Behind each of a baker's two hot plates, a barrier must keep the heater's radiation off the moulded shell. The same item serves both plates, so 200,000 are needed a year. Datum: the plate's centre, x toward the hinge, heights from the baking face; mm.

- Four plate bosses at radius 93.5, at 60, 120, 240 and 300°, have shoulders at 22.6 and 6.6 spigots. The shell's seats press down at 23.0.
- The heater's loop has a radius of 54, is centred at x −6 and reaches a height of 18.3.
- The heater's ends rise through the barrier's level between x −65 and −85, within 13 of the centre line.
- On one plate a thermostat stands from x 27 rearward, 14 wide, between posts that span 24 at x 36. Its terminals spread 16 to each side at x 56 to 62.
- Plate temperature: 200 °C. The barrier carries only the clamping force.

The gap between shoulder and seat sets the thickness at 0.4 mm. Galvanised steel sheet reflects heat and needs no further finish. The part is flat, so one stroke of a compound die pierces and blanks it.

A disc of 76 mm radius covers most of the heater's loop, about 4.3 mm above its highest point. Four ears, 11.6 mm wide, reach out to the bosses. Their 6.9 mm holes drop over the spigots, and the shell then clamps them without extra screws.

The rear ends in a flat at x 49, ahead of the thermostat's terminals. A notch 27 mm wide clears its body and posts. Another, 40 mm wide, leaves room in front for the heater's ends and their leads. Both are symmetrical about the centre line, so one blank fits either plate. Corners are rounded to 3 mm.

The part in CadQuery (millimetres):

```python
"""Heat shield. z = 0 is its face toward the plate, 22.6 above the baking face; x and y are the brief's."""

from math import cos, radians, sin
import cadquery as cq

BOSS_R = 93.5
BOSS_ANGLES = (60, 120, 240, 300)
SPIGOT_D = 6.6
SHIELD_R, SHIELD_T, SHIELD_HOLE, SHIELD_FLAT, SHIELD_EAR = 76, 0.4, SPIGOT_D + 0.3, 49, 11.6
SHIELD_NOTCHES = [(22, SHIELD_R, 27), (-SHIELD_R - 1, -58, 40)]  # from x, to x, width: for the thermostat and the heater's ends


def polar(r, angle):
    return r * cos(radians(angle)), r * sin(radians(angle))


BOSSES = [polar(BOSS_R, angle) for angle in BOSS_ANGLES]

shield = cq.Workplane("XY").circle(SHIELD_R).extrude(SHIELD_T)
shield = shield.cut(
    cq.Workplane("XY", origin=(SHIELD_FLAT, 0, 0))
    .box(SHIELD_R, 2 * SHIELD_R, SHIELD_T, centered=(False, True, False))
)
for start, end, wide in SHIELD_NOTCHES:
    shield = shield.cut(
        cq.Workplane("XY", origin=(start, 0, 0))
        .box(end - start, wide, SHIELD_T, centered=(False, True, False))
    )
for angle in BOSS_ANGLES[:2]:
    shield = shield.union(
        cq.Workplane("XY").slot2D(2 * BOSS_R + SHIELD_EAR, SHIELD_EAR, angle).extrude(SHIELD_T)
    )

result = (
    shield.edges("|Z")
    .filter(lambda e: e.Center().Length < SHIELD_R + 1)
    .fillet(3)
    .cut(cq.Workplane("XY").pushPoints(BOSSES).circle(SHIELD_HOLE / 2).extrude(SHIELD_T))
)
```
